- The fixed half of a drone's outrunner motor: it carries the shaft's bearings and the stator.
- Datum: the mounting face, z 0, and the shaft's axis.
- Mount: flat pad, 148 mm across; six M6 screws on an 86 circle, reaching 14 mm in; spigot 46.9 across and 1.5 high.
- Bearings: two 6005 (25 × 47 × 12), from z 12 and z 60.
- Stator: 130 bore, 180 outside, from z 44 to 72, bonded on; its end turns and their connecting ring start at z 37.
- Turning parts: magnets from z 43, 194 across; their bell's skirt from z 54, 200 across.
- Three leads, 6.5 thick and 7.5 apart, come down from the stator at radius 84, midway between two of the mounting screws.
- Loads: 1,110 N along the shaft away from the mount, or 730 N toward it on units fitted upside down; 90 N m of torque.
- Windings need cooling air; rain gets in and must drain.
- 8,000 a year.

Two rings on one floor do the work: a tower for the bearings and a drum for the stator, joined by six ribs 2 mm thick. With 8,000 a year and this many thin walls, die-cast A380 is the natural choice. Walls have draft; bearing and stator seats are turned afterwards.

Each bearing goes in from its own end against a shoulder, so thrust either way ends on metal. Inside the outer ring's 0.6 chamfer, 154 mm² of the shoulder touches it: 1,110 N on that is 7.2 MPa, which is little for A380. The stator sits on a ledge at z 44. Its torque is only 90,000 / 65 / 11,400 mm² = 0.12 MPa in the glue.

Six bosses, 15 high, take the M6 threads where the ribs cross them. A 2 mm skirt flares to 205 across and ends at z 38, below the magnets. Twelve vents in it let air in, and one of them passes the leads. Six drains, 7 × 7, run under the stator's drum, between the ribs, so that no water stands inside.

The model, in CadQuery:

```python
"""Motor base."""

import math
import cadquery as cq

LEAD_IN = 0.5  # chamfer at the mouth of a fit


def cos(a):
    return math.cos(math.radians(a))


def sin(a):
    return math.sin(math.radians(a))


def tan(a):
    return math.tan(math.radians(a))


def polar(r, a):
    return r * cos(a), r * sin(a)


def ring(r, count, first=0):
    return [polar(r, first + 360 * k / count) for k in range(count)]


MOTOR_R, MOTOR_RIM, MOTOR_BOLTS = 102.5, 38, ring(43, 6, 30)
BEARING = (25, 47, 12)  # 6005
BEARING_Z, SEAT_R = (12, 60), BEARING[1] / 2 - 0.008  # M7
TOWER_TOP = BEARING_Z[1] + BEARING[2]
STATOR_Z = 44
STATOR_SEAT_R = 65
BASE_SECTION = [(SEAT_R, LEAD_IN), (SEAT_R + LEAD_IN, 0), (76, 0), (MOTOR_R - 0.5, 20), (MOTOR_R, MOTOR_RIM), (100.5, MOTOR_RIM), (100, 21), (75.3, 2.4),
                (66.6, 2.4), (66.1, STATOR_Z), (STATOR_SEAT_R, STATOR_Z), (STATOR_SEAT_R, TOWER_TOP - 0.5), (STATOR_SEAT_R - 0.5, TOWER_TOP), (63.2, TOWER_TOP), (62.5, 2.4),
                (27.3, 2.4), (26.6, TOWER_TOP), (SEAT_R + LEAD_IN, TOWER_TOP), (SEAT_R, TOWER_TOP - LEAD_IN), (SEAT_R, BEARING_Z[1]),
                (21.8, BEARING_Z[1]), (21.8, BEARING_Z[0] + BEARING[2]), (SEAT_R, BEARING_Z[0] + BEARING[2])]
TAP_D, TAP_PITCH, TAP_DEPTH = 6, 1.0, 18  # ISO 261, coarse
BASE_BOSS_H, BASE_VENTS, BASE_DRAIN = 15, 12, (56, 82, 7, 7)  # drain between each two ribs: from, to, width, height


def turned(section):
    """A solid of revolution from its half section (radius, height)."""
    return cq.Workplane("XZ").polyline(section).close().revolve(360, (0, 0, 0), (0, 1, 0))


def sector(r0, r1, angle, middle=0):
    return [polar(r0, middle - angle / 2), polar(r1, middle - angle / 2), polar(r1, middle + angle / 2), polar(r0, middle + angle / 2)]


def turn(part, angle):
    return part.rotate((0, 0, 0), (0, 0, 1), angle)


base = turned(BASE_SECTION)

# Ribs between the bearing tower and the stator's seat, with a draft of 0.8 degrees
rib_top, rib_foot = STATOR_Z - 4, 2
foot = 1 + (rib_top - rib_foot) * tan(0.8)
rib = (
    cq.Workplane("YZ", origin=(26, 0, 0))
    .polyline([(-foot, rib_foot), (foot, rib_foot), (1, rib_top), (-1, rib_top)])
    .close()
    .extrude(38)
)
boss = turned([(0, 2), (6 + (BASE_BOSS_H - 2) * tan(2), 2), (6, BASE_BOSS_H), (0, BASE_BOSS_H)])
for k, (x, y) in enumerate(MOTOR_BOLTS):
    base = base.union(turn(rib, 30 + 60 * k)).union(boss.translate((x, y, 0)))

# Vents round the rim, and drains that pass under the stator's seat
outline = sector(79, 97, 21)
vent = (
    cq.Workplane("XY", origin=(0, 0, -1))
    .placeSketch(cq.Sketch().polygon([*outline, outline[0]]).vertices().fillet(3))
    .extrude(24, taper=2)
)
for k in range(BASE_VENTS):
    base = base.cut(turn(vent, 360 * k / BASE_VENTS))

start, end, width, height = BASE_DRAIN
drain = (
    cq.Workplane("XY", origin=((start + end) / 2, 0, -1))
    .placeSketch(cq.Sketch().rect(end - start, width).vertices().fillet(2))
    .extrude(height + 1, taper=2)
)
for k in range(6):
    base = base.cut(turn(drain, 60 * k))

# Tapped holes, each with its drill's point
r, core = TAP_D / 2, (TAP_D - TAP_PITCH) / 2
deep = TAP_DEPTH + 2 * TAP_PITCH
tapped = turned([(0, -1), (r, -1), (r, TAP_DEPTH), (core, TAP_DEPTH), (core, deep), (0, deep + core * tan(31))])
for x, y in MOTOR_BOLTS:
    base = base.cut(tapped.translate((x, y, 0)))

result = base
```
